First segment of a powered prosthetic finger; 900 a year. It holds the drive and turns 90 degrees on a fixed carrier.

From the knuckle's axle and the finger's middle plane:
- Carrier: 12.6 mm wide, on a 3 mm axle in two bonded bushes, 4.48 mm across and 2.3 mm long, with 5.2 mm flanges.
- On the carrier: a worm gear, 4 mm wide and 11.4 mm across; two lobes, 4.5 to 6.3 mm aside, that reach 6.6 mm from the axle; a 6 mm wide guard plate in front, whose top edge sweeps 7.4 mm round the axle; and a heel, 5.6 mm behind the axle, that stops the finger 1 degree past open.
- Gearmotor: 10 mm across, 38.5 mm long, axis 8.5 mm behind the axle, front face 8.5 mm above it. An M2.5 set screw holds it 2.5 mm above that face.
- Worm: 8.2 mm across, 6 mm long, level with the axle, between two bonded guides with 4.48 mm bodies and 0.5 mm flanges.
- End cap: 9.96 mm spigot, 3.9 mm deep, seated at 51.5 mm; 1.5 mm cross pin at 49.5 mm.
- Six motor leads in a 2.7 mm tube, 3.8 mm aside and 2.4 mm behind.
- A 1 mm thick link bar on each side, its inner face 6.5 mm out at the knuckle and 4.6 mm at 62 mm. Above the knuckle it passes 2.1 to 6.5 mm behind the axle. Its lower eye, 3.5 mm across, turns on the carrier's lobe, 5 mm from the axle.
- A stretched rubber sleeve.
- Next finger: 21.2 mm away and equally wide; beside the ring finger also the little one, 16.2 mm wide and 19.1 mm away.

Knocks load the knuckle with up to 3.3 N m. Sweat and rain.

Motor, worm and hinge must stay in line under 3.3 N m, so one piece holds all three. It is milled from 7075-T6 and anodised.

Around the motor a tube with a 0.8 mm wall is enough: 3.3 N m on a section modulus of 69 mm³ gives 48 MPa in the closed tube. A narrow keel stiffens its palm side. The root is 20 mm wide, which leaves room to the next finger. A 12.7 mm slot takes the carrier, and the 3.65 mm ears beside it hold the bushes, with their flanges sunk from outside. The bushes are bonded: pressed in, they would keep the 0.75 mm wall behind them in tension, and sweat can then crack 7075-T6.

The worm lies in a window 7.03 mm long, whose end faces take its thrust through the guides. Corners of 1.55 mm radius let a 3 mm cutter in. The slot's back wall steps from 5.7 to 6.7 mm behind the axle for the carrier's lobes, from 3.65 mm aside outward. With a square top, each step would end in a corner where three faces meet, and no cutter can make that. So the top of each step has the same 1.55 mm radius, milled from the side through the link bar's groove; the lobes clear it, as above the window they reach only 5.6 mm behind the axle. Milled from below, the radius would run on beside the window, where the lobes reach 6.6 mm, and leave them only 0.02 mm.

The slot for the leads is open to the tube's mouth, so that the motor can slide in with its leads attached. Grooves along both sides let the link bars slant inward past the lead hole. A groove 2.5 mm wide round the root holds a bead in the sleeve's mouth.

The part in FreeCAD (millimetres):

```python
"""Finger housing. The origin lies on the axle, in the middle plane; Y points to the finger's back, Z to its tip."""

import math
import FreeCAD as App
import Part
from FreeCAD import Vector

X, Y, Z = Vector(1, 0, 0), Vector(0, 1, 0), Vector(0, 0, 1)
SIDES = (1, -1)
LEAD_IN = 0.3
PIN_D = 1.5
MODULE = 0.6
WORM_PITCH_D, WORM_L = 7, 6
WORM_OD = WORM_PITCH_D + 2 * MODULE
MOTOR_Y, MOTOR_Z = 8.5, 8.5
WORM_PLAY = 0.03
GUIDE_D = 4.5
GUIDE_FLANGE = 0.5
WINDOW_W, WINDOW_L, WINDOW_FLOOR = 9.4, WORM_L + 2 * GUIDE_FLANGE + WORM_PLAY, 12.9  # each worm is ground to length for its window
ROOT_END, SLOT_TOP, SLOT_FLOOR = -5, 6, 5.7
BUSH_D = 4.5
BUSH_L = 2.3
BUSH_FLANGE_D = 5.2
WALL, LEAD_FLAT_Y = 0.8, 6.2
LEAD_BUSH_SEAT = 2.8
HALF, CHEEK, BACK = 10, 6.3, 15.4
MOTOR_D, MOTOR_L, TOP, KEEL = 10, 38.5, 51.5, 1.2
LANE = (3.8, 2.4)
SEAT, SET_SCREW, TERMINALS, WINDOW, CAP_PIN = MOTOR_Z, 11, 3.6, 2.6, 2
ROOT_FRONT, ROOT_TOP, SEAT_TOP, EAR_R, EAR_PLAY = -5.4, 9, 15, 4.3, 0.05
RELIEF_W, RELIEF_FRONT, RELIEF_TOP = 10.2, -4.6, 7.7
BAR_GROOVE = (1.4, 6.9)
LOBE_FLOOR = 6.7
EAR_BACK = 3
BEAD_Z, BEAD_DEPTH = (10, 12.5), 0.9  # the groove that holds the sleeve's bead
THUMB_END = -10.4


def outline(corners):
    """A polygon; a corner's third number is its radius."""
    points = [Vector(c[0], c[1], 0) for c in corners]
    edges, ends = [], []
    for i, corner in enumerate(corners):
        at = points[i]
        if len(corner) == 2:
            ends.append((at, at))
            continue
        radius = corner[2]
        back = (points[i - 1] - at).normalize()
        ahead = (points(i + 1) if callable(points) else points[(i + 1) % len(points)]) - at
        ahead.normalize()
        angle = back.getAngle(ahead) / 2
        reach = radius / math.tan(angle)
        start, end = at + back * reach, at + ahead * reach
        middle = at + (back + ahead).normalize() * (radius / math.sin(angle) - radius)
        edges.append((i, Part.Arc(start, middle, end).toShape()))
        ends.append((start, end))
    arcs = dict(edges)
    edges = []
    for i in range(len(corners)):
        if i in arcs:
            edges.append(arcs[i])
        edges.append(Part.LineSegment(ends[i][1], ends[(i + 1) % len(ends)][0]).toShape())
    return Part.Face(Part.Wire(edges))


def prism(axis, corners, span):
    """An outline extruded over a span of X (corners in y, z), Y (x, z) or Z (x, y)."""
    if axis is X:
        turn = App.Rotation(Vector(1, 1, 1), 120)
    elif axis is Y:
        turn = App.Rotation(X, 90)
    else:
        turn = App.Rotation()
    face = outline(corners)
    face.Placement = App.Placement(axis * span[0], turn)
    return face.extrude(axis * (span[1] - span[0]))


def hole(d, at, along, depth):
    return Part.makeCylinder(d / 2, depth, Vector(*at), along)


def lead_exit():
    """Where the leads leave the motor's terminal board."""
    return Vector(LANE[0] - 0.6, LEAD_FLAT_Y, SEAT + MOTOR_L - TERMINALS / 2)


def seat_outline():
    half, front, back, corner = CHEEK - 0.2, RELIEF_FRONT, BACK - 0.8, CHEEK - 2
    return [(-half, front, 2.5), (half, front, 2.5), (half, back, corner), (-half, back, corner)]


def bead_outline():
    """The floor of the groove in the sleeve's seat"""
    half, front = MOTOR_D / 2 + WALL, RELIEF_FRONT + BEAD_DEPTH
    return [(-half, front, 3), (half, front, 3), (half, MOTOR_Y + half, half - 0.1), (-half, MOTOR_Y + half, half - 0.1)]


def tube_outline():
    """The motor's tube and the keel on its palm side."""
    radius, keel = MOTOR_D / 2 + WALL, Vector(1, KEEL - MOTOR_Y, 0)
    angle = math.atan2(keel.y, keel.x) + math.acos(radius / keel.Length)
    x, y = radius * math.cos(angle), radius * math.sin(angle)
    left, right = Vector(-x, MOTOR_Y + y, 0), Vector(x, MOTOR_Y + y, 0)
    sides = Part.makePolygon([left, Vector(-keel.x, KEEL, 0), Vector(keel.x, KEEL, 0), right])
    arc = Part.Arc(right, Vector(0, MOTOR_Y + radius, 0), left).toShape()
    return Part.Face(Part.Wire(sides.Edges + [arc]))


def window_corners(width, radius):
    return [(sx * width / 2, sz * WINDOW_L / 2, radius) for sx, sz in ((-1, -1), (1, -1), (1, 1), (-1, 1))]


def drive_seats():
    """The motor's bore, the set screw's hole from a face, the worm's window and the seats of its guides."""
    # The cone's seam lies in the lead window, so that its face stays whole
    lead_in = Part.makeCone(MOTOR_D / 2, MOTOR_D / 2 + LEAD_IN, LEAD_IN, Vector(0, MOTOR_Y, TOP - LEAD_IN))
    lead_in.rotate(Vector(0, MOTOR_Y, 0), Z, -51)
    return [
        hole(MOTOR_D, (0, MOTOR_Y, TOP), -Z, TOP - SEAT),
        lead_in,
        hole(GUIDE_D, (0, MOTOR_Y, SEAT), -Z, SEAT - THUMB_END),
        prism(Y, window_corners(WINDOW_W, 1.55), (MOTOR_Y - WORM_OD / 2 - 0.4, WINDOW_FLOOR)),
        hole(2.5, (0, RELIEF_FRONT, SET_SCREW), Y, MOTOR_Y - RELIEF_FRONT),
    ]


def bush_seats():
    """Counterbored from outside for the bushes' flanges."""
    seats = []
    for side in SIDES:
        seats.append(hole(BUSH_D, (side * HALF, 0, 0), X * -side, HALF))
        seats.append(hole(BUSH_FLANGE_D + 0.1, (side * HALF, 0, 0), X * -side, HALF - CHEEK - EAR_PLAY - BUSH_L))
    return seats


def lead_window():
    """Spans of x and z. It is open to the tube's mouth, so that the motor slides in with its leads standing out."""
    at = lead_exit()
    return (at.x - WINDOW / 2, at.x + WINDOW / 2), (at.z - 3.4, TOP + 1)


def lead_way():
    """The slot over the motor's terminals, and the tunnel to the knuckle."""
    (left, right), (low, high) = lead_window()
    return [
        prism(Y, [(left, low, 1.04), (right, low, 1.04), (right, high), (left, high)], (0, LEAD_FLAT_Y)),
        hole(LEAD_BUSH_SEAT, (LANE[0], LANE[1], THUMB_END), Z, SEAT_TOP - THUMB_END),
    ]


def root_outline():
    return [(3 - HALF, ROOT_FRONT), (HALF - 3, ROOT_FRONT), (HALF, ROOT_FRONT + 2, 1.5), (HALF, BACK, HALF - 1.5),
            (-HALF, BACK, HALF - 1.5), (-HALF, ROOT_FRONT + 2, 1.5)]


def groove_floor():
    """Of the grooves in which the link bars slant inward, past the leads' tunnel"""
    return LANE[0] + LEAD_BUSH_SEAT / 2 + 0.55


slot, groove = CHEEK + EAR_PLAY, groove_floor()
ear_end = -EAR_R

part = prism(Z, root_outline(), (ROOT_END, ROOT_TOP))
part = part.common(prism(X, [(ROOT_FRONT, ROOT_TOP), (ROOT_FRONT, SLOT_TOP), (-3.6, ear_end, 3.6), (4, ear_end), (4, ROOT_END),
                             (BACK, ROOT_END, 3), (BACK, ROOT_TOP)], (-HALF, HALF)))
part = part.fuse(prism(Z, seat_outline(), (ROOT_TOP, SEAT_TOP))).removeSplitter()
part = part.cut(prism(Z, root_outline(), BEAD_Z).cut(prism(Z, bead_outline(), BEAD_Z)))
tube = tube_outline().extrude(Z * (TOP - SEAT_TOP))
tube.translate(Z * SEAT_TOP)
part = part.fuse(tube).removeSplitter()

cuts = [
    Part.makeBox(2 * slot, SLOT_FLOOR - ROOT_FRONT, SLOT_TOP - ROOT_END, Vector(-slot, ROOT_FRONT, ROOT_END)),
    prism(Z, [(-RELIEF_W / 2, RELIEF_FRONT, 1.55), (RELIEF_W / 2, RELIEF_FRONT, 1.55), (RELIEF_W / 2, SLOT_FLOOR, 1.55),
              (-RELIEF_W / 2, SLOT_FLOOR, 1.55)], (SLOT_TOP, RELIEF_TOP)),
]
for side in SIDES:
    # The lobe's pocket; its top is rounded for a 3 mm cutter that comes from the side, through the link bar's groove
    cuts.append(prism(X, [(0, ROOT_END), (LOBE_FLOOR, ROOT_END), (LOBE_FLOOR, SLOT_TOP, 1.55), (0, SLOT_TOP)],
                      sorted((side * (slot - 2.7), side * slot))))
    cuts.append(prism(X, [(-2, ear_end - 2), (-2, ear_end), (EAR_BACK, -2.1, 2.9), (EAR_BACK, 1.25, 2.6), (BAR_GROOVE[0], 2.8, 1.6),
                          (BAR_GROOVE[0], SEAT_TOP), (BAR_GROOVE[1], SEAT_TOP), (BAR_GROOVE[1], ear_end - 2)],
                      sorted((side * groove, side * HALF))))
cuts += bush_seats() + drive_seats() + lead_way()
cuts.append(hole(PIN_D, (0, 0, TOP - CAP_PIN), Y, 20))
for tool in cuts:
    part = part.cut(tool)

result = part.removeSplitter()
Part.show(result)
```
